- A hanging fan filter unit has a 1 mm sheet roof. This part lies under it and spreads the pull of two hanger screws towards the side walls.
- Datum: the roof's underside, on the unit's long centre line.
- Hanger screws: M6, coming down through the roof 241 mm either side of the centre line. The part must offer them fixed threads, as nobody can reach inside later.
- Side walls: inner faces 286.5 mm either side of the centre line. The roof bends into them with a 1 mm inside radius.
- Load: 59 N upward at each screw; four times that must hold.
- It stands in the fan's air, before the final filter.
- Quantity: 1200 a year.

A 1 mm roof would dish round a single screw. An angle across the full width stiffens it and brings the load out to the walls.

I fold the angle from 1.5 mm 304 stainless, laser-cut, with two 28 mm legs. The sheet's thickness follows from the threads: an M6 clinch nut needs 1.4 mm. The nuts sit in 8.7 mm holes, 15 mm from the angle's back, so their 11 mm bodies clear the bend.

The screws pull the flat leg up against the roof. Its spot welds therefore mainly hold it in place.

The hanging leg gives the stiffness. At four times the weight, and counting this leg alone, the stress is 236 N × 45.5 mm / (1.5 × 28² / 6) mm³ = 55 MPa, which leaves 304 well below yield.

At 569 mm long, the beam ends 1 mm short of the roof's bends and lies flat.

CAD program (FreeCAD, mm):

```python
"""Hanger beam. Takes the pull of the two hanger screws out to the side walls.

Drawn upside down: the roof's underside is z = 0, and +z points down into the unit.
"""

import math

import FreeCAD as App
import Part
from FreeCAD import Vector

WIDTH = 575
THIN = 1
MEDIUM = 1.5
BRACKET_Y = 241
BEAM_LEG = 28
BEAM_HOLE = 15
CLINCH = {3: (4.2, 6.3, 1.5), 4: (5.4, 7.9, 2), 5: (6.4, 8.7, 2), 6: (8.7, 11, 4)}  # shank, body, height


def angle(width, foot, height):
    """An angle with its back on x = 0 and its foot toward -x."""
    t = MEDIUM

    def point(x, z):
        return Vector(x, -width / 2, z)

    def bend(start, end, radius):
        d = radius * math.sqrt(0.5)
        return Part.Arc(start, point(-2 * t + d, 2 * t - d), end).toShape()

    outer = [point(-foot, 0), point(-2 * t, 0), point(0, 2 * t), point(0, height)]
    inner = [point(-t, height), point(-t, 2 * t), point(-2 * t, t), point(-foot, t)]
    profile = Part.Wire([
        Part.makeLine(outer[0], outer[1]),
        bend(outer[1], outer[2], 2 * t),
        Part.makeLine(outer[2], outer[3]),
        Part.makeLine(outer[3], inner[0]),
        Part.makeLine(inner[0], inner[1]),
        bend(inner[1], inner[2], t),
        Part.makeLine(inner[2], inner[3]),
        Part.makeLine(inner[3], outer[0]),
    ])
    piece = Part.Face(profile).extrude(Vector(0, width, 0))
    corners = [
        e for e in piece.Edges
        if abs(e.CenterOfMass.z - height) < 0.01 and abs(abs(e.CenterOfMass.y) - width / 2) < 0.01
    ]
    return piece.makeFillet(4, corners)


beam = angle(WIDTH - 6 * THIN, BEAM_LEG, BEAM_LEG)
holes = [
    Part.makeCylinder(CLINCH[6][0] / 2, MEDIUM + 2, Vector(-BEAM_HOLE, y, -1))
    for y in (-BRACKET_Y, BRACKET_Y)
]

result = beam.cut(holes)
Part.show(result)
```
